Please design the pinion that takes the swing motor's torque down to the large gear in the turret of a palletizing arm.

All distances run along the shaft from the motor's flange face.
- Motor shaft: Ø32, with a 10 mm key. It has a shoulder at 10, ends at 58 and carries an M10 thread in its end.
- Large gear: 107 teeth, module 2.5, 20° pressure angle. Its face lies from 138 to 163, and its axis is 160 mm from the motor's.
- Room: a Ø66 bore, closed at 169. The pinion goes in with the motor, from above.

Peak torque is 55 N m at the motor, reversing, at up to 3,820 rpm. It runs in grease. The pinion must come off the shaft again when a motor is exchanged. Yearly need: 200.

A centre distance of 160 mm with 107 teeth leaves 21 teeth, Ø57.5 over the tips, which clears the Ø66 bore by about 4 mm. The teeth are 29 mm wide, 2 mm more than the gear on each side. At 55 N m the tooth force is 55 / 0.02625 = 2,100 N, or about 100 MPa at the root.

The shaft ends 80 mm short of the gear, so the pinion is a long sleeve. Its Ø52 end holds the keyed bore. The neck is Ø44, below the 46.25 mm root circle, so the hob can run out.

An M10 screw, sunk in the toothed end, draws the pinion against the shaft's end and lets it come off again. At the bottom of the bore a Ø41 undercut lets the slotting tool's chips break off.

It is turned from 42CrMo4, hobbed and slotted. The teeth are induction-hardened, then bore and flanks are ground.

CAD program (CadQuery, mm):

```python
"""J1 pinion. z = 0 is the motor's flange face; a draw bolt holds it on the keyed shaft."""

import math
import cadquery as cq

CLEAR = {3: 3.4, 4: 4.5, 5: 5.5, 6: 6.6, 8: 9, 10: 11, 12: 13.5, 16: 17.5, 20: 24}
EDGE = 0.5
BACKLASH = 0.1  # taken from this pinion's teeth, whose flanks are ground after hardening


def polar(r, angle):
    return r * math.cos(math.radians(angle)), r * math.sin(math.radians(angle))


MAIN = dict(flats=174, flange=20, corner=232, spigot=114.3, pcd=200, m=12, shaft=32, out=58, key=10, rotor=90)
J1_MODULE = 2.5
J1_PINION = 21
J1_TEETH_AT = (292, 317)
J1_UNDERCUT = (41, 5)
J1_MOTOR_SEAT = 455


def involute(base, radius):
    """The angle by which a flank of 20 degrees has fallen back at that radius, from where it crosses the pitch circle."""
    a, pitch = math.acos(min(base / radius, 1)), math.radians(20)
    return math.tan(a) - a - math.tan(pitch) + pitch


def tooth_gap(module, teeth, z0, z1):
    """An involute gap, 20 degrees, centred on +x."""
    r = module * teeth / 2
    base, root = r * math.cos(math.radians(20)), r - 1.25 * module

    def half_gap(radius):
        return math.degrees((math.pi * module / 2 + BACKLASH) / (2 * r) + involute(base, radius))

    low, tip = max(base, root), r + 1.15 * module
    left, right = ([polar(q, s * half_gap(q)) for q in (low, (low + tip) / 2, tip)] for s in (1, -1))
    gap = (
        cq.Workplane("XY", origin=(0, 0, z0))
        .moveTo(*left[0])
        .threePointArc(left[1], left[2])
        .lineTo(*right[2])
        .threePointArc(right[1], right[0])
    )
    if base > root:
        for s in (-1, 1):
            gap = gap.lineTo(*polar(root, s * half_gap(root)))
    return gap.close().extrude(z1 - z0)


def keyway_depth(w):
    return 2.8 if w == 6 else 3.3


z1, z0 = (J1_MOTOR_SEAT - z for z in J1_TEETH_AT)

# square edges beside the relief
body = (
    cq.Workplane("XY", origin=(0, 0, 12))
    .circle(52 / 2)
    .extrude(80 - 12)
    .faces(">Z")
    .workplane()
    .circle(44 / 2)
    .extrude(z0 - 2 - 80)
    .faces(">Z")
    .workplane()
    .circle(J1_MODULE * (J1_PINION + 2) / 2)
    .extrude(z1 - z0 + 4)
    .faces("<Z")
    .workplane()
    .hole(MAIN["shaft"], MAIN["out"] - 12)
    .faces("<Z or >Z")
    .edges()
    .chamfer(EDGE)
    .faces(">Z")
    .workplane()
    .cboreHole(CLEAR[10], 18, z1 + 2 - 140)
)

# the keyway's chips break off here
undercut = (
    cq.Workplane("XY", origin=(0, 0, MAIN["out"] - J1_UNDERCUT[1]))
    .circle(J1_UNDERCUT[0] / 2)
    .extrude(J1_UNDERCUT[1])
)
body = body.cut(undercut)

# a tooth stands on +x
gap = tooth_gap(J1_MODULE, J1_PINION, z0 - 2, z1 + 2)
for k in range(J1_PINION):
    body = body.cut(gap.rotate((0, 0, 0), (0, 0, 1), 360 * (k + 0.5) / J1_PINION))

keyway = cq.Workplane("XY", origin=(0, 0, 12)).box(
    MAIN["shaft"] / 2 + keyway_depth(MAIN["key"]), MAIN["key"], MAIN["out"] - 12, centered=(False, True, False)
)

result = body.cut(keyway)
```
